We need the lower lifting screw of a two-stage column. It must be hollow, since a 22.5 mm drive liner lies in it over its whole length. Our shop cannot bore that deep.

Datum: the underside of a hardened washer, 30 × 42 × 2.5 mm, that rests on the screw. Heights from there:
- thrust bearing, 30 mm bore: 2.5 to 13.5 mm
- plain bush, 30 mm bore: 15.5 to 19.5 mm
- 1 mm shim from 19.6 mm, then a circlip DIN 471 30 × 1.5
- another part's underside: 27.5 mm

The nut is Tr30 × 2.5 and 20 mm long. Closed, its top is 5 mm below the datum and the screw must stop on it. After 200 mm of travel a collar on the foot meets it: 26 mm bore, 10 mm long, with a 4 mm cross pin at mid-length. The floor is at −237.5 mm.

Load 3,000 N in compression; 3,000 a year; greased.

Cold-drawn C45 tube, 32 × 4.5 mm, brings a 23 mm bore that already clears the liner. It is left as drawn, with only the ends chamfered, and all turning is outside.

From the top down:
- A 30 mm bearing seat and a journal 0.04 mm smaller for the bush, with the circlip's groove at 20.6 mm.
- A 5 mm band of the tube's full 32 mm. It stops on the nut when closed and carries the washer on a shoulder 1 mm wide: 3,000 N / 97 mm² = 31 MPa.
- The thread, with a 5 mm relief under the band where the tool runs out.
- A 25.94 mm foot, 10 mm long and cross-drilled 4 mm, for the collar.

The relief is the thinnest place under load. At 26.8 mm outside it leaves a 1.9 mm wall and 149 mm², so 20 MPa. The screw is 261.5 mm long, which keeps it 2.5 mm off the floor and 1 mm clear above.

The part in CadQuery (millimetres):

```python
"""Hollow screw. z = 0 is the end of its foot and z points up; the washer's underside, the brief's datum, lies at z = 235."""

import math
import cadquery as cq

CLOSED = 305  # over the plates
STAGE_STROKE = 200  # of each stage
LEAD_IN = 0.5
PLATE_T = 3
TOP_PLATE_Z = CLOSED - PLATE_T
LEAD = 2.5  # a special lead: two equal stages share the 5 a turn
FLANK_ANGLE = 30
ROOT_W = 0.9
CREST_PLAY = 0.25
THREAD_DEPTH = LEAD / 2 + CREST_PLAY
THREAD_RELIEF = 2 * LEAD
RELIEF_DEPTH = THREAD_DEPTH + 0.1
HOLLOW_THREAD = 30
TOP_BEARING = dict(bore=12, outside=26, height=9, clear=13, corner=0.3, ball=4.762, balls=11)  # 51101
LOW_BEARING = dict(bore=30, outside=47, height=11, clear=32, corner=0.6, ball=6.35, balls=17)  # 51106
LOW_BUSH = dict(bore=30, outside=32, length=4, flange=37, t=1, edge=0.3)
LOW_CLIP = dict(t=1.5, lug=5, back=3.5, hole=2, wide=4.6, groove=28.6, slot=1.6, gap=6.4)  # DIN 471 30 x 1.5
SHIM_T = 1
SUPPORT_T = 2.5
END_PLAY = 0.1  # set by the choice of shim
JOURNAL_PLAY = 0.04
PIN_D = 4  # ISO 8752 spring pins
HOUSING_WEB = 3
TOP_BEARING_Z = TOP_PLATE_Z - HOUSING_WEB - TOP_BEARING["height"]
COLLAR_H = 4
UPPER_NUT_L = 18
UPPER_NUT_Z = TOP_BEARING_Z - COLLAR_H - UPPER_NUT_L
FOOT_PLAY = 0.06
CARRIER_WEB = 5
CARRIER_WELL_DEPTH = 9
LOW_BUSH_Z = UPPER_NUT_Z - CARRIER_WELL_DEPTH
CARRIER_Z = LOW_BUSH_Z - CARRIER_WEB  # the face that lies on the thrust bearing
LOW_SHIM_Z = LOW_BUSH_Z + LOW_BUSH["t"] + END_PLAY
HOLLOW_TUBE, HOLLOW_BORE, HOLLOW_BAND_H, HOLLOW_FOOT = 32, 23, 5, 26  # cold-drawn tube 32 x 4.5; a band of it stays under the bearing
HOLLOW_TOP = UPPER_NUT_Z - 1
LOW_BEARING_Z = CARRIER_Z - LOW_BEARING["height"]
SUPPORT_Z = LOW_BEARING_Z - SUPPORT_T
LOWER_NUT_L = 20
LOWER_NUT_Z = SUPPORT_Z - HOLLOW_BAND_H - LOWER_NUT_L
STOP_L = 10
HOLLOW_Z = LOWER_NUT_Z - STAGE_STROKE - STOP_L
HOLLOW_L = HOLLOW_TOP - HOLLOW_Z


def slope(degrees):
    return math.tan(math.radians(degrees))


def half_section(points):
    """The section (radius, z) of a round piece."""
    return cq.Workplane("XZ").polyline(points).close()


def thread_turn(root, crest):
    """One turn of a trapezoidal groove, from its root's radius to a little past the crest."""
    mouth = crest + math.copysign(CREST_PLAY, crest - root)
    flare = ROOT_W / 2 + abs(mouth - root) * slope(FLANK_ANGLE / 2)
    path = cq.Wire.makeHelix(LEAD, LEAD, root)
    return half_section([(root, -ROOT_W / 2), (mouth, -flare), (mouth, flare), (root, ROOT_W / 2)]).sweep(path, isFrenet=True)


def thread_places(piece_z, start, end, nut=False):
    """Where the turns of a groove begin in a piece that stands at piece_z. A nut's lie half a lead from its screw's."""
    first = start - LEAD - (piece_z + start + nut * LEAD / 2) % LEAD
    return [(0, 0, first + k * LEAD) for k in range(math.ceil((end - first) / LEAD + 0.4))]


def screw_shank(foot, foot_l, thread, collar_z):
    """A screw's outline from its foot to under its collar: pinned foot, thread, relief."""
    foot, crest, relief = (foot - FOOT_PLAY) / 2, thread / 2, thread / 2 - RELIEF_DEPTH
    end = collar_z - THREAD_RELIEF
    return [(foot - LEAD_IN, 0), (foot, LEAD_IN), (foot, foot_l), (relief, foot_l), (crest, foot_l + RELIEF_DEPTH), (crest, end - RELIEF_DEPTH), (relief, end), (relief, collar_z)]


def screw_head(collar, collar_z, bearing_z, bearing, top, edge=LEAD_IN, washer=0):
    """A screw's outline from its collar up: the thrust bearing's seat, then the journal for the bush."""
    seat, journal, over, step = bearing["bore"] / 2, (bearing["bore"] - JOURNAL_PLAY) / 2, bearing_z - washer, bearing_z + bearing["height"] / 2
    return [(collar / 2, collar_z), (collar / 2, over), (seat, over), (seat, step), (journal, step + LEAD_IN), (journal, top - edge), (journal - edge, top)]


HOLLOW_COLLAR_Z = SUPPORT_Z - HOLLOW_BAND_H - HOLLOW_Z
LOW_GROOVE_Z = LOW_SHIM_Z + SHIM_T - HOLLOW_Z
HOLLOW_SHANK = screw_shank(HOLLOW_FOOT, STOP_L, HOLLOW_THREAD, HOLLOW_COLLAR_Z)
HOLLOW_HEAD = screw_head(HOLLOW_TUBE, HOLLOW_COLLAR_Z, LOW_BEARING_Z - HOLLOW_Z, LOW_BEARING, HOLLOW_L, washer=SUPPORT_T)


def clip_groove(clip, z):
    root = clip["groove"] / 2
    return half_section([(root, z), (root + clip["lug"], z), (root + clip["lug"], z + clip["slot"]), (root, z + clip["slot"])])


def make_hollow_screw():
    bore = HOLLOW_BORE / 2
    groove = thread_turn(HOLLOW_THREAD / 2 - THREAD_DEPTH, HOLLOW_THREAD / 2).val()
    places = thread_places(HOLLOW_Z, STOP_L, HOLLOW_COLLAR_Z - THREAD_RELIEF)
    turns = cq.Workplane("XY").newObject([groove.moved(cq.Location(place)) for place in places])
    pin_hole = cq.Workplane("XZ", origin=(0, 0, STOP_L / 2)).circle(PIN_D / 2).extrude(HOLLOW_FOOT, both=True)
    return (
        half_section(HOLLOW_SHANK + HOLLOW_HEAD + [(bore + LEAD_IN, HOLLOW_L), (bore, HOLLOW_L - LEAD_IN), (bore, LEAD_IN), (bore + LEAD_IN, 0)])
        .revolve(360, (0, 0, 0), (0, 1, 0))
        .cut(clip_groove(LOW_CLIP, LOW_GROOVE_Z).revolve(360, (0, 0, 0), (0, 1, 0)))
        .cut(pin_hole)
        .cut(turns)
    )


result = make_hollow_screw()
```
